Job: join the inlet of a three-way hydraulic valve to one outlet and shut the other. 20,000 a year.

Datum is the ball's centre, Z up along the stem. The outlets lie on +X and -X, the inlet on -Y. At the start the inlet is joined to -X; a quarter turn, anticlockwise from above, must join it to +X.

- Two acetal seats on the X axis fit a 24 mm sphere. They have 13 mm bores and bear out to 8.8 mm from that axis at full pressure. No sharp edge may cross them.
- The room round the ball is 24.5 mm in diameter.
- The stem is fitted first. Its tang is 4.9 thick and 11.9 long, lies along X at the start and reaches down to Z = 9.2. The ball slides in under it, moving towards -X.

Supply at 315 bar presses the ball on the shut seat with 5.9 kN, and it must be free to follow. Turning takes about 11 N m.

Two 13 mm drillings, from -Y and -X, meet in an L. Each point stops 7 mm past the centre, so the corner is fully open and 5 mm of steel is left at the middle of the side that shuts an outlet. The mouths are rounded by 0.5, as they are the only edges that cross the seats.

The drive slot is 5.2 wide, which gives the tang 0.15 each way and lets the ball move onto its seat. It is open towards -X so that the ball can slide under the fitted stem. Its floor at Z = 8.9 runs out just beyond the seats' 8.8 mm band; a deeper slot would drag an edge over the acetal. The top is flat at Z = 11, so the tang stands 1.8 deep at its middle.

The ball is C45: turned, drilled, slotted, hardened and ground, then hard chromed and polished for low friction on the seats.

CAD program (CadQuery, mm):

```python
"""Ball."""

import math
import cadquery as cq

BORE = 13  # flow bore
DRILL_POINT = 140
BALL_D, BALL_FLAT = 24, 11
BALL_DRILL = 7  # each leg is drilled this far past the centre
RIM_R = 0.5  # the mouths are rounded, so that they glide over the seats
SLOT_W, SLOT_FLOOR, SLOT_END, SLOT_R = 5.2, 8.9, 7.7, 2  # open toward one leg only, and its floor runs out above the band where the seats bear


def turned(points):
    """The solid that an outline of (radius, z) sweeps about Z."""
    return cq.Workplane("XZ").polyline(points).close().revolve(360, (0, 0), (0, 1))


def cone(d):
    """Length of a drill's point."""
    return d / 2 / math.tan(math.radians(DRILL_POINT / 2))


leg = turned([(0, -BALL_DRILL), (BORE / 2, cone(BORE) - BALL_DRILL), (BORE / 2, BALL_D), (0, BALL_D)])
slot = (
    cq.Workplane("XY", origin=(SLOT_END - BALL_D / 2, 0, SLOT_FLOOR))
    .rect(BALL_D, SLOT_W)
    .extrude(BALL_FLAT)
    .edges("|Z")
    .fillet(SLOT_R)
)
ball = (
    cq.Workplane("XY")
    .sphere(BALL_D / 2)
    .rotate((0, 0, 0), (0, 0, 1), 45)
    .intersect(cq.Workplane("XY").box(2 * BALL_D, 2 * BALL_D, 2 * BALL_FLAT))
    .cut(leg.rotate((0, 0, 0), (1, 0, 0), 90))
    .cut(leg.rotate((0, 0, 0), (0, 1, 0), -90))
    .edges("<X or <Y")
    .fillet(RIM_R)
    .cut(slot)
)

result = ball
```
